This part holds a small swivel caster together for life, and leaves its fork free to turn.

From the bottom up it joins:
1. a pressed cup, 0.8 mm thick, with a 6.15 mm hole and a flat seat 10.7 mm across;
2. a fork with a 7.5 mm hole, which must not touch it;
3. a top plate, 1 mm thick, with a 4.65 mm hole.

Two rows of balls run between these sheets. They have their right play, 0.25 mm, when the cup's underside is 4.4 mm below the plate's underside. Assembly must hit that distance without adjustment.

In use it is pulled with 1.6 N, and harder when the car is dropped. There are 5 mm free below the cup's seat. 20,000 a year, indoors.

The distance between cup and plate decides whether the caster turns or binds. A plain rivet would close until the balls were clamped. This one has a shoulder, 6 mm thick and 4.4 mm long, that butts against the plate's underside. The setting force goes through the shoulder and not through the balls.

Above the shoulder a 4.5 mm spigot passes through the plate, and its end is spread to 7 mm. That leaves a ledge about 0.7 mm wide all round to take the setting force. The end must be spread by orbital riveting, which works it a little at a time with a fraction of the force. One straight blow would need about 13 kN (23 mm² under the punch, at some 550 N/mm² once the steel has hardened). The soft shoulder yields at about 8 kN (28 mm² at 300 N/mm²), so it would shorten and use up the balls' play. Below, a 9.8 mm head, 1.5 mm thick, carries the cup on its flat seat. The fork's hole clears the shoulder by 0.75 mm a side.

The part is cold headed from soft C10C wire of about the shoulder's size: the spigot is extruded down and the head upset. The same softness lets the end spread without cracking. The pull is tiny for this section; the seats set the diameters.

The model, in CadQuery:

```python
"""Centre rivet. A shoulder rivet as set: the shoulder gives the swivel its play. z = 0 is the face under the head."""

from math import cos, radians, sin
import cadquery as cq

TYRE_D = 66
AXLE_Z = TYRE_D / 2
CASE_H = 22.5
DECK_Z = AXLE_Z + CASE_H / 2  # height of the underside of the car's deck above the floor
PILLAR_L = 10
PLATE_Z = DECK_Z - PILLAR_L
STEEL_T, CUP_T = 1, 0.8
BALL_D, RACE_R, SWIVEL_PLAY = 2.5, 1.35, 0.25  # the races stay soft: a ball carries 0.6 N at the rated load
PLATE_WAVE = [(0, 1.3, 50), (0, RACE_R + STEEL_T / 2, -110), (0, 1.1, 130), (0.6, 1.5, -70)]
FORK_STEP = 40
FORK_WAVE = [(0, RACE_R + STEEL_T / 2, -FORK_STEP), (0, RACE_R + STEEL_T / 2, FORK_STEP)]
CUP_WAVE = [(0, 1, -40), (0, RACE_R + CUP_T / 2, 90), (0, 1, -50)]
KINGPIN_HEAD_D, KINGPIN_HEAD_T, KINGPIN_SHOULDER_D, KINGPIN_D, KINGPIN_SET_D, KINGPIN_SET_T = 9.8, 1.5, 6, 4.5, 7, 1.3


def sweep_of(wave):
    """How far a pressed wave runs outward, and how far it rises."""
    run = rise = heading = 0
    for straight, radius, turn in wave:
        bend, after = radius if turn > 0 else -radius, heading + radians(turn)
        run += straight * cos(heading) + bend * (sin(after) - sin(heading))
        rise += straight * sin(heading) + bend * (cos(heading) - cos(after))
        heading = after
    return run, rise


PLATE_WELL_Z = PLATE_Z - STEEL_T / 2 - sweep_of(PLATE_WAVE)[1]
PLATE_TO_RACE = sweep_of([PLATE_WAVE[0], (0, PLATE_WAVE[1][1], -PLATE_WAVE[0][2])])
UPPER_BALL_Z = PLATE_WELL_Z + PLATE_TO_RACE[1] - (STEEL_T + BALL_D) / 2
FORK_TOP = UPPER_BALL_Z - BALL_D / 2
FORK_BOSS_Z = FORK_TOP - STEEL_T / 2 - sweep_of(FORK_WAVE)[1]
LOWER_BALL_Z = FORK_BOSS_Z - (STEEL_T + BALL_D) / 2 - SWIVEL_PLAY
CUP_TO_RACE = sweep_of([CUP_WAVE[0], (0, CUP_WAVE[1][1], -CUP_WAVE[0][2])])
CUP_SEAT_Z = LOWER_BALL_Z - (CUP_T + BALL_D) / 2 - CUP_TO_RACE[1]
KINGPIN_SEAT = CUP_SEAT_Z - CUP_T / 2
KINGPIN_SHOULDER_L = PLATE_WELL_Z - STEEL_T / 2 - KINGPIN_SEAT

top = KINGPIN_SHOULDER_L + STEEL_T
chamfer, fillet = 0.4, 0.8
result = (
    cq.Workplane("XZ")
    .moveTo(0, -KINGPIN_HEAD_T)
    .lineTo(KINGPIN_HEAD_D / 2 - chamfer, -KINGPIN_HEAD_T)
    .lineTo(KINGPIN_HEAD_D / 2, -KINGPIN_HEAD_T + chamfer)
    .lineTo(KINGPIN_HEAD_D / 2, 0)
    .lineTo(KINGPIN_SHOULDER_D / 2, 0)
    .lineTo(KINGPIN_SHOULDER_D / 2, KINGPIN_SHOULDER_L)
    .lineTo(KINGPIN_D / 2, KINGPIN_SHOULDER_L)
    .lineTo(KINGPIN_D / 2, top)
    .lineTo(KINGPIN_SET_D / 2, top)
    .lineTo(KINGPIN_SET_D / 2, top + KINGPIN_SET_T - fillet)
    .tangentArcPoint((-fillet, fillet), relative=True)
    .lineTo(0, top + KINGPIN_SET_T)
    .close()
    .revolve(360, (0, 0, 0), (0, 1, 0))
)
```
